This plate turns with a steered drive wheel and joins the wheel's carrier to the steering bearing above. Datum: the steering axis, z = 0 at the bearing's underside. Angles run from the wheel's axle.

- Bearing outer ring: 240 mm diameter, twelve M8 screws on a 217 circle. Inside 178 mm it does not turn with the plate.
- Tyre: its top is at z = -20.
- Wheel carrier, joined below: a 25 mm upright, 160 wide, 70 to 95 from the axis, with two gussets reaching to 155 at 56 either side.
- Steering gearbox: axis 180 out at 45°, seat at z = +2, spigot 80, four M6 on a 100 circle, flange 86 square.
- Slip ring: seat at z = -1, two M5 at 49 either side. Its outlet, 36 wide, drops through between 5 and 67 towards the upright.
- Load: up to 13 kN up through the tyre, on the axis.
- 80 a year.

There are 20 mm between bearing and tyre, so the part is a flat plate: 15 mm S355, laser-cut. Its underside clears the tyre by 7.

The outline follows the load. A 276 disc carries the bearing, a lobe 110 wide carries the gearbox, and a pad reaches 12 beyond the gussets' feet. That pad matters: the upright sits 82.5 off the axis, so 13 kN bends the plate with 1.07 kN m. At the upright's face the disc alone is 238 wide, less the 38 slot, and 12 to 15 thick after machining: about 190 MPa before the gussets help.

Welding the carrier on warps the plate, so the accurate faces are machined afterwards. A 240.1 recess, 2 deep, centres the bearing. Inside 186 it goes 1 deeper, so the standing inner ring never rubs. The bearing's screw holes are also drilled and tapped only then: two of them, 30° either side of the axle, end on the upright's outer edge, where the weld would run into them.

A 70 x 38 slot passes the slip ring's outlet. Bearing, gearbox and slip-ring screws go into tapped holes, because nuts below would have to be reached past the tyre and carrier. Four 7 mm holes lie near the rim.

The model, in FreeCAD:

```python
"""Turntable. Here z = 0 is its underside, 13 below the bearing's, and x points at the steering gearbox, 45 degrees from the axle."""

import math
import FreeCAD as App
import Part
from FreeCAD import Vector

CHEEK_X = 70
CHEEK_T = 25
GUSSET = 60
GUSSET_Y = 56
TURNTABLE_T = 15
TURNTABLE_R = 138
PILOT_DEPTH = 2
RELIEF_D = 186
CABLE_SLOT = (35, 70, 38)
SLIP_SCREWS = [(0, -49), (0, 49)]
RING = (115, 240, 28, 178, 139, 217)  # crossed roller ring: bore, outside, wide, rollers, inner and outer screws
MODULE = 3
RING_TEETH = 96
PINION_TEETH = 24
STEER_CENTRES = MODULE * (RING_TEETH + PINION_TEETH) / 2
STEER_ANGLE = 45
REDUCER_SPIGOT = 80
REDUCER_PCD = 100


def both(half, middle=0):
    return (middle - half, middle + half)


def polar(radius, angle):
    return (radius * math.cos(math.radians(angle)), radius * math.sin(math.radians(angle)))


def bolt_circle(diameter, count, start=0):
    return [polar(diameter / 2, start + 360 * k / count) for k in range(count)]


def moved(points, by):
    return [(x + by[0], y + by[1]) for x, y in points]


def patch(xs, ys, radius, angle=0):
    """A round-cornered plate between limits, turned about the turntable's axis."""
    plate = Part.makeBox(xs[1] - xs[0], ys[1] - ys[0], TURNTABLE_T, Vector(xs[0], ys[0], 0))
    corners = [e for e in plate.Edges if e.BoundBox.ZLength > TURNTABLE_T / 2]
    plate = plate.makeFillet(radius, corners)
    return plate.rotated(Vector(0, 0, 0), Vector(0, 0, 1), angle)


def holes(diameter, points, face, depth):
    """Cutters for holes into a face at a height."""
    return [Part.makeCylinder(diameter / 2, depth, Vector(x, y, face - depth)) for x, y in points]


def turntable_point(x, y):
    """A point of the drive unit on the turntable, whose x axis points at the pinion."""
    return polar(math.hypot(x, y), math.degrees(math.atan2(y, x)) - STEER_ANGLE)


TURNTABLE_FIXING = bolt_circle(2 * TURNTABLE_R - 18, 4, 45)

part = Part.makeCylinder(TURNTABLE_R, TURNTABLE_T)
part = part.fuse(patch((0, STEER_CENTRES + 55), both(55), 30))
part = part.fuse(patch(both(GUSSET + 12, CHEEK_X + CHEEK_T), both(GUSSET_Y + 20), 10, -STEER_ANGLE))
part = part.removeSplitter()
part = part.cut(patch(both(CABLE_SLOT[1] / 2, CABLE_SLOT[0]), both(CABLE_SLOT[2] / 2), 5, -STEER_ANGLE))

for cutters in (
    holes(RING[1] + 0.1, [(0, 0)], TURNTABLE_T, PILOT_DEPTH),
    holes(RELIEF_D, [(0, 0)], TURNTABLE_T, PILOT_DEPTH + 1),
    holes(7, TURNTABLE_FIXING, TURNTABLE_T, TURNTABLE_T),
    holes(5, [turntable_point(*at) for at in SLIP_SCREWS], TURNTABLE_T, TURNTABLE_T),
    holes(8, bolt_circle(RING[5], 12, -STEER_ANGLE), TURNTABLE_T, TURNTABLE_T),
    holes(REDUCER_SPIGOT, [(STEER_CENTRES, 0)], TURNTABLE_T, TURNTABLE_T),
    holes(6, moved(bolt_circle(REDUCER_PCD, 4, 45), (STEER_CENTRES, 0)), TURNTABLE_T, TURNTABLE_T),
):
    part = part.cut(cutters)

result = part.removeSplitter()
Part.show(result)
```
